A small wiper cleans a robot camera's window. Its soft rubber blade needs a backbone, so that one spring can press it evenly. Radii are from the wiper's axis.

- Blade: rubber profile with a flat back 8 mm wide, reaching from 30 to 94 mm radius, to be bonded on
- Spring: a thin stainless leaf, 7 mm wide; its foot lies flat on the part from 80 to 88 mm radius
- Force on the glass: 1 N, centred on the blade
- The blade should press nearly alike along its whole length
- Swings through 175 degrees; rain, grit and frost
- 100 a year

The spring holds the strip near its outer end, so about 50 mm of it reaches inward as a cantilever. Stiffness decides the thickness. With 1 N spread over 64 mm, a strip 8 × 1 mm bends by 0.0156 × 50⁴ / (8 × 193,000 × 0.67) = 0.1 mm at its inner end, which soft rubber takes up. Half that thickness would bend eight times as much.

The strip is 64 mm long and 8 mm wide, just like the blade's back, so the whole back is bonded and nothing stands out to scratch the glass. I cut it by laser from stainless 304, which does not rust in the rain and can be spot-welded to the spring's foot. That needs no holes and no screw heads. The corners have a 1 mm radius, and the strip is tumbled.

CAD program (CadQuery, mm):

```python
"""Wiper rail."""

import cadquery as cq

WINDOW_R = 97
WIPER_HUB_R = 27
WIPER_BLADE_X = (3 - WINDOW_R, -WIPER_HUB_R - 3)
WIPER_RAIL_T = 1

result = (
    cq.Workplane("XY", origin=(sum(WIPER_BLADE_X) / 2, 0, 0))
    .rect(WIPER_BLADE_X[1] - WIPER_BLADE_X[0], 8)
    .extrude(WIPER_RAIL_T)
    .edges("|Z")
    .fillet(1)
)
```
